A forklift's carriage hangs on two leaf chains, and each chain needs a lug on the carriage. That makes 300 a year.

Take the rear face of the carriage's lower bar as datum; the bar is 65 mm high and of weldable steel. The chain hangs 42 mm behind this face and 75 mm to one side of the truck's middle. It ends in an M16 stud, held by a nut under the lug and a thin lock nut on top. Turning them levels the forks, so both need a flat seat. The nuts are 24 mm across flats.

With the rated load each chain pulls up with 8.9 kN. If the carriage jams, the relief valve limits this to 19.2 kN. On the way up the lug passes a cylinder collar, so at its rear it must stay at least 55 mm from the truck's middle.

The lug is a short cantilever, so height matters most. I cut it from S355 plate 38.1 mm thick and lay it flat: the plate's thickness becomes the beam's depth, and its two faces seat the nuts with no machining.

It is 38 mm wide, from 56 to 94 off the truck's middle, which clears the collar. At the bar the rated pull gives 8.9 kN × 42 mm = 374 N m. With a section modulus of 38 × 38.1² / 6 = 9,190 mm³ that is 41 MPa, and 88 MPa when the carriage jams.

The hole is 17.5 mm, so the stud can settle in line with the chain. Behind it 12 mm of steel remain. The two rear corners are rounded to 15 mm. The front end is square and butts against the bar, which is higher than the lug and leaves room for a weld above and below.

The model, in CadQuery:

```python
"""Chain lug.

y points toward the forks, z up. The rear face of the carriage's lower bar, the brief's datum, lies at y = 253.97;
the chain's axis stands at x = 0, y = 212, and the lug's underside lies on z = 0.
"""

import cadquery as cq

T16 = 15.88
T25 = 25.4
T38 = 38.1
EDGE_BREAK = 0.3  # on the cut and sawn edges that a hand meets
CLEAR = {3: 3.4, 4: 4.5, 5: 5.5, 6: 6.6, 8: 9, 10: 11, 12: 13.5, 14: 15.5, 16: 17.5, 24: 26}
FREE_RAM_Y = 166
CHAIN_R = 46
FORK_FACE = 367
FORK_SECTION = (100, 40)
FORK_FRAME_Y = FORK_FACE - FORK_SECTION[1]
FRAME_BAR = (76.2, 19.05)
PLATE_BACK = FORK_FRAME_Y - T16
FRAME_BACK = PLATE_BACK - FRAME_BAR[1]
HANGER = (50.8, 38.1, 7.938, 0)  # w, h, wall, r
BAR_Y = FRAME_BACK - HANGER[0] / 2 + T25 / 2
BAR_BACK = BAR_Y - T25

CHAIN_Y = FREE_RAM_Y + CHAIN_R
LUG_END = CHAIN_Y - 21

result = (
    cq.Workplane("XY", origin=(0, LUG_END, 0))
    .box(2 * 19, BAR_BACK - LUG_END, T38, centered=(True, False, False))
    .edges("|Z and <Y")
    .fillet(15)
    .faces("<Z or >Z")
    .edges()
    .chamfer(EDGE_BREAK)
    .faces(">Z")
    .workplane(origin=(0, CHAIN_Y, 0))
    .hole(CLEAR[16])
)
```
